A conveyor's bend roller turns on a fixed axle. This part joins one end of its tube to a ball bearing.

- Axial places are from the roller's middle.
- The tube is bored to 83 from its end inward to a step at 232. The step is 1 mm high.
- A 6204-2RS C3 bearing (20 × 47 × 14) must sit from 238 to 252.
- The axle is 25 across inside the bearing.
- A standing spacer, 27 across, begins at 252.5. It stops the bearing's inner ring, and this part must not touch it.
- The belt pulls with up to 1,730 N and turns 41° round the roller: 2 × 1,730 × sin 20.5° = 1,212 N, so 606 N comes to each end. The load's direction stands still while tube and hub turn, at about 52 rpm.
- The tube must run true to the bearing.
- Two shifts a day in a dry hall.
- Production: 240 a year.

Here the bearing's outer ring turns under a load that stands still, so a loose ring would creep in its seat. The seat is therefore bored to 46.99, a light press for the 47 ring. The rim is 83.06, or 0.06 tight in the tube.

Rim and seat are turned in one chucking from S235 bar, which keeps tube and bearing on one axis. Both are masked when the hub is zinc plated.

The hub is 20 long. Pushed against the tube's step at 232, its outer face lands at 252. The bearing's seat is 14 deep, so the bearing ends flush with that face, 0.5 from the spacer, which the hub's wide bore never meets.

Behind the seat, 6 mm of metal remains as a shoulder. Its bore of 41 gives the outer ring a ledge 3 high and clears the axle by 8 all round. The inner end of the rim tapers over 2 mm, so that it enters the tube straight.

The part in CadQuery (millimetres):

```python
"""Roller hub. z = 0 is its outer face, 252 from the roller's middle; the hub reaches inward to z = -20."""

import cadquery as cq

ROLLER_D, TUBE_T = 89, 4  # the roller tube's outside diameter and wall
HUB_L = 20
HUB_STEP = 1
HUB_BORE = 41
B6204 = (20, 28.6, 47, 14)  # bore, inner ring, outside, width
HUB_PRESS = 0.06
SEAT_PRESS = 0.01
EDGE = 0.5
SHOULDER_R = 0.5

tube_d = ROLLER_D

d, seat, width = tube_d - 2 * TUBE_T + 2 * HUB_STEP + HUB_PRESS, B6204[2] - SEAT_PRESS, B6204[3]
disc = (
    cq.Workplane("XZ")
    .moveTo(seat / 2 + 0.5, 0)
    .lineTo(seat / 2, -1)
    .lineTo(seat / 2, SHOULDER_R - width)
    .tangentArcPoint((-SHOULDER_R, -SHOULDER_R), relative=True)
    .lineTo(HUB_BORE / 2, -width)
    .lineTo(HUB_BORE / 2, EDGE - HUB_L)
    .lineTo(HUB_BORE / 2 + EDGE, -HUB_L)
    .lineTo(d / 2 - 0.5, -HUB_L)
    .lineTo(d / 2, 2 - HUB_L)
    .lineTo(d / 2, -EDGE)
    .lineTo(d / 2 - EDGE, 0)
    .close()
    .revolve(360, (0, 0, 0), (0, 1, 0))
)

result = disc
```
